- Shields the lever switch of an ice shaver, and its two leads, from splashes and fingers.
- Datum (mm): X forward from the housing's face, Y up from the motor axis, Z from the middle plane.
- Seat: metal wall at Z 13.5, with M3 threads 8.5 deep at (X, Y) (26, 63) and (41, 66.5).
- Switch: sealed to IP67, with potted leads; 20 high, 10 wide, centred near X 64, Y 66, up to Z 20; screw heads to Z 21.5.
- In front of it, a pivot cheek: radius 12.0 about (81, 69) at its inner face, Z 20, 11.9 at its outer face, Z 24.5, with a washer 12 across on it. Below Z 20 the front is open to the lever, whose spring works the switch.
- The metal's upper edge slopes from that cheek down to (5.5, 63.5).
- A flange closes the rear at X 6.5; a barrel of radius 57 to 58 closes most of the underside.
- 230 V leads inside, melt water outside; removed only for service.
- 30,000 a year.

Mains leads call for flame-retardant ABS; the part is injection moulded as an open shell, 1.8 mm thick.

Flange and barrel already close the rear and most of the underside, so the shell needs only a face and a rim along the sloping upper edge. The rim has a radius of 14.5 mm round the pivot, which leaves about 0.6 mm over the cheek. Toward the flange it rises away from the metal's edge, to a gap of about 3 mm, and the front is open between Z 13.5 and the cheek, for the lever's spring. Splashes can get in at both: the cover sheds water but doesn't seal, so the switch and its leads must stay a sealed type. The face passes 0.3 mm outside the cheek and stays well above the switch's screw heads.

Two hollow pillars, about 6 mm across, stand on the metal wall round the M3 screws, so tightening them doesn't bend the face. A notch of 7 mm radius in its front edge clears the pivot's washer, and the pivot can be tightened with the cover on.

Walls and pillars have about 1° of draft, and the outer edge of the face is rounded by 1.8 mm.

The part in CadQuery (millimetres):

```python
"""Switch cover."""

from math import asin, cos, hypot, pi, sin

import cadquery as cq

PIVOT_X = 81
PIVOT_Y = 69
FLANGE_T = 6.5
SWITCH_WALL = 13.5
FAR_CHEEK = (20, 24.5)
COVER_T, COVER_R, COVER_ROOT, COVER_FOOT = 1.8, 14.5, 67, 53.6
COVER_TOP, COVER_SCREWS = FAR_CHEEK[1] + 0.3 + COVER_T, [(26, 63), (41, 66.5)]


def cheek_outline(plane, r, start, foot):
    """A wedge from the flange to a round end about the pivot."""
    x, y = start
    reach = hypot(PIVOT_X - x, PIVOT_Y - y)
    rise = asin((PIVOT_Y - y) / reach) + asin(r / reach)
    end = pi / 2 + rise
    return (
        plane.moveTo(x, y)
        .lineTo(x, foot)
        .lineTo(PIVOT_X + r, foot)
        .lineTo(PIVOT_X + r, PIVOT_Y)
        .threePointArc(
            (PIVOT_X + r * cos(end / 2), PIVOT_Y + r * sin(end / 2)),
            (PIVOT_X + r * cos(end), PIVOT_Y + r * sin(end)),
        )
        .close()
    )


def cover_form(inset=0):
    plane = cq.Workplane("XY", origin=(0, 0, SWITCH_WALL))
    form = cheek_outline(plane, COVER_R - inset, (0, COVER_ROOT - inset), 45).extrude(
        COVER_TOP - SWITCH_WALL - inset, taper=1
    )
    if not inset:
        form = form.faces(">Z").edges().fillet(COVER_T)
    return form


base = cq.Workplane("XY", origin=(0, 0, SWITCH_WALL))
left, right = FLANGE_T + 0.7, PIVOT_X + 1
bounds = (
    base.polyline(
        [
            (left, COVER_FOOT - 0.02 * left),
            (right, COVER_FOOT - 0.02 * right),
            (right, 100),
            (left, 100),
        ]
    )
    .close()
    .extrude(COVER_TOP - SWITCH_WALL + 1, taper=1)
)

boss = cq.Solid.makeCone(3, 3.2, COVER_TOP - SWITCH_WALL - 1)
bore = cq.Solid.makeCone(1.85, 1.7, COVER_TOP - SWITCH_WALL)
screws = base.pushPoints(COVER_SCREWS)

cover = (
    cover_form()
    .cut(cover_form(COVER_T))
    .intersect(bounds)
    .union(screws.eachpoint(lambda loc: boss.moved(loc), True))
    .cut(screws.eachpoint(lambda loc: bore.moved(loc), True))
)

# clears the pivot's washer
washer = cq.Workplane("XY", origin=(PIVOT_X, PIVOT_Y, COVER_TOP)).circle(7).extrude(-COVER_T)

result = cover.cut(washer)
```
